In a toddler's dancing toy, the last gear must drive the output shaft through a slipping clutch, so that limbs can be forced without breaking teeth. It meshes with an acetal pinion of 10 teeth, module 0.5, 20°, profile shift +0.3, on a centre distance of 12.5 mm, and steps the speed down 4:1. With the shaft's axis and the gear's front face as datum, the pinion's teeth reach from 0.4 mm before that face to 3.4 behind it. There the pinion's own wheel begins, Ø16.65, which overlaps the gear and comes within 4.2 mm of the shaft's axis. The gear turns on a Ø5 steel shaft when it slips. An acetal ring presses on the front face with six radial ridges, 0.6 mm high, 1.8 wide at the root and 0.9 at the top, from radius 3.4 to 5.4. A spring of Ø6.8 bears on the back with 10 to 13 N. Slip comes at about 0.12 N m. The shaft runs at up to 80 rpm, greased; 60,000 gears a year.

Four to one on a 10-tooth pinion means 40 teeth, and a shift of −0.3 keeps the centre distance at 12.5 mm. At the slip torque the teeth carry 0.12/0.010 = 12 N, which a moulded gear can bear. PA6 is chosen because pinion and clutch ring are acetal, and unlike plastics wear less on each other.

The gear is 2.6 mm thick, within the pinion's 3.8 mm, so the mesh stays full-width with some end play. Six pockets in the front face match the ridges with 0.03 mm of room. They leave almost 2 mm of material behind them, and the back stays flat for the spring.

A 5.15 mm bore lets the gear turn on the shaft and move back by the ridges' height when the clutch rides out. Its back then stands at 2.6 + 0.6 = 3.2 mm, 0.2 mm short of the pinion's wheel, so the gear can't be made thicker. With the pockets all in one face, the mould needs no slide.

The part in build123d (millimetres):

```python
"""Output gear."""

import math
from build123d import *

MODULE = 0.5
PINION = 10
OUTPUT = 40
SHIFT = 0.3
BACKLASH = 0.1
SHAFT = 5
RUNNING = 0.15
DETENT = 0.6
OUTPUT_W = 2.6
SIDES = (-1, 1)


def level(z):
    return Plane.XY.offset(z)


def polar(radius, degrees, about=(0, 0)):
    return about[0] + radius * math.cos(math.radians(degrees)), about[1] + radius * math.sin(math.radians(degrees))


def gear_outline(teeth, shift):
    """Involute teeth of 20 degrees. A wheel has a tooth on the y axis, a pinion a gap."""
    pitch, pressure = MODULE * teeth / 2, math.radians(20)
    base, root, tip = pitch * math.cos(pressure), pitch - MODULE * (1.25 - shift), pitch + MODULE * (0.95 + shift)
    involute = lambda r: math.tan(a := math.acos(min(base / r, 1))) - a
    half = lambda r: math.degrees((MODULE * (math.pi / 2 + 2 * shift * math.tan(pressure)) - BACKLASH / 2) / (2 * pitch) + involute(pitch) - involute(r))
    low, step, edges = max(base, root), 360 / teeth, []
    flank = [low, (low + tip) / 2, tip]
    for k in range(teeth):
        at = 90 + step * (k + 0.5 * (teeth == PINION))
        edges += [Edge.make_three_point_arc(*(polar(r, at + side * half(r)) for r in flank)) for side in SIDES]
        edges += [Edge.make_line(polar(tip, at - half(tip)), polar(tip, at + half(tip))),
                  Edge.make_line(polar(root, at + half(root)), polar(root, at + step - half(root)))]
        if root < base:
            edges += [Edge.make_line(polar(root, at + side * half(root)), polar(low, at + side * half(low))) for side in SIDES]
    return Face(Wire(edges))


def teeth(count, a, b):
    return Solid.extrude(level(a) * gear_outline(count, SHIFT if count == PINION else -SHIFT), (0, 0, b - a))


def detents(z, grow=0.0):
    """Six radial ridges that carry the torque and ride out when the limbs are forced."""
    ridge = Face(Plane.YZ.offset(3.4 - grow) * Wire.make_polygon([(-0.9 - grow, z), (0.9 + grow, z), (0.45 + grow, z + DETENT + grow),
                                                                  (-0.45 - grow, z + DETENT + grow)]))
    return [Solid.extrude(ridge, (2 + 2 * grow, 0, 0)).rotate(Axis.Z, 60 * k) for k in range(6)]


with BuildPart() as gear:
    add(teeth(OUTPUT, 0, OUTPUT_W))
    add(detents(0, 0.03), mode=Mode.SUBTRACT)
    Hole((SHAFT + RUNNING) / 2)

result = gear.part
```
